Please design the cap that closes the tail of a hand-held electric-car charging connector, where its 17 mm lead comes out. It seals the lead's rubber boot against the handle and holds in the saddle that anchors the lead.

Datum: centre of the handle's flat end, z outward, y toward the handle's upper side.

- Handle: 50 mm across, 3 mm wall. Three blind pilots for 2.9 mm tapping screws, 10.5 mm deep, lie 21 mm out at 90°, 225° and 315° from x.
- Boot: flange 47 mm across, 1.5 mm thick; then 24 mm across up to z = 10, tapering beyond.
- Saddle: three 4 mm pegs pass through the flange to z = 1.2, at (0, 15.5) and (±14.85, -9.35).
- Load: when parked, z points 45° below horizontal. Allow 250 N straight down on the lead at its exit. Cars may run over a dropped connector.
- Outdoors, -25 to 40 °C, hosed down, mains cores inside.

We need 20,000 a year.

The lead's pull gives 250 × cos 45° = 177 N along the axis, through the saddle's pegs, and as much sideways, which I take at the neck's mouth, 10 mm out. The upper screw takes the largest share, 177 × (14.85 + 10) / (21 + 14.85) = 123 N. Under its 5.5 mm head that is 123 / 15.7 mm² = 7.8 MPa, low for polycarbonate.

I injection mould it in flame-retardant polycarbonate, which insulates and stays tough in frost. The mould parts at the rim; draft is 1° on the plate's edge and the neck, and 0.6° in the bore. The gussets' flanks, up to 5 mm high, would drag on the steel if they were parallel: they get 0.6° a side, which thins each gusset from 2 mm at the plate to 1.9 mm at its top.

- **Recess:** 1.2 mm deep, it squeezes the boot's flange by 20% and meets the pegs, so the saddle cannot back out. The 1.3 mm rim around it stops on the handle and sets that squeeze.
- **Plate:** 4.5 mm thick, leaving 3.3 mm over the recess. The screw heads seat at z = 3, so 13 mm screws enter the pilots by 10 mm and do not bottom.
- **Neck:** its 24 mm bore surrounds the boot up to the taper. Four 2 mm gussets join it to the plate, clear of the screws.

The wheel load remains to be tested.

The model, in FreeCAD:

```python
"""End cap."""

from math import cos, radians, sin, tan
import FreeCAD as App
import Part
from FreeCAD import Vector

WALL = 3
DRAFT = 1
FINE_DRAFT = 0.6
SMALL_CLEAR = 3.2
SQUEEZE = 0.2
CAP_R = 25
CAP_T, CAP_SCREW_R, CAP_SCREW_ANGLES, GUSSET_ANGLES = 4.5, 21, (90, 225, 315), (0, 40, 140, 180)
CAP_SCREWS = [(CAP_SCREW_R * cos(radians(a)), CAP_SCREW_R * sin(radians(a))) for a in CAP_SCREW_ANGLES]
NECK_D = 27.5
NECK_Z = 10
BOOT_D = 24
BOOT_FLANGE_R = 23.5
BOOT_FLANGE_T = 1.5


def posts(d, root, tip, draft=DRAFT):
    """Drafted round bosses, d across at the tip."""
    height = tip - root
    return Part.makeCone(d / 2 + height * tan(radians(draft)), d / 2, height, Vector(0, 0, root))


def holes(places, d, z0, z1):
    return [Part.makeCylinder(d / 2, z1 - z0, Vector(x, y, z0)) for x, y in places]


cap = posts(2 * CAP_R - 0.2, 0, CAP_T)
cap = cap.makeFillet(0.8, [e for e in cap.Edges if abs(e.CenterOfMass.z - CAP_T) < 1e-4])
neck = posts(NECK_D, CAP_T, NECK_Z)

profile = [(BOOT_D / 2, CAP_T), (CAP_SCREW_R, CAP_T), (NECK_D / 2 - 0.5, NECK_Z - 0.5), (BOOT_D / 2, NECK_Z - 0.5)]
outline = Part.makePolygon([Vector(x, -2, z) for x, z in profile + profile[:1]])
gusset = Part.Face(outline).extrude(Vector(0, 4, 0))
lean = (NECK_Z - CAP_T) * tan(radians(FINE_DRAFT))
flanks = [(-1, CAP_T), (1, CAP_T), (1 - lean, NECK_Z), (lean - 1, NECK_Z)]  # 2 mm apart at the plate, drafted outward
taper = Part.makePolygon([Vector(0, y, z) for y, z in flanks + flanks[:1]])
gusset = gusset.common(Part.Face(taper).extrude(Vector(CAP_R, 0, 0)))
gussets = [gusset.rotated(Vector(0, 0, 0), Vector(0, 0, 1), a) for a in GUSSET_ANGLES]
cap = cap.multiFuse([neck] + gussets).removeSplitter()

cap = cap.cut(posts(BOOT_D, 0, NECK_Z, FINE_DRAFT))
cap = cap.cut(holes([(0, 0)], 2 * BOOT_FLANGE_R + 0.4, 0, BOOT_FLANGE_T * (1 - SQUEEZE)))
cap = cap.cut(holes(CAP_SCREWS, SMALL_CLEAR, 0, CAP_T))
cap = cap.cut(holes(CAP_SCREWS, 5.8, WALL, CAP_T))

result = cap.removeSplitter()
Part.show(result)
```
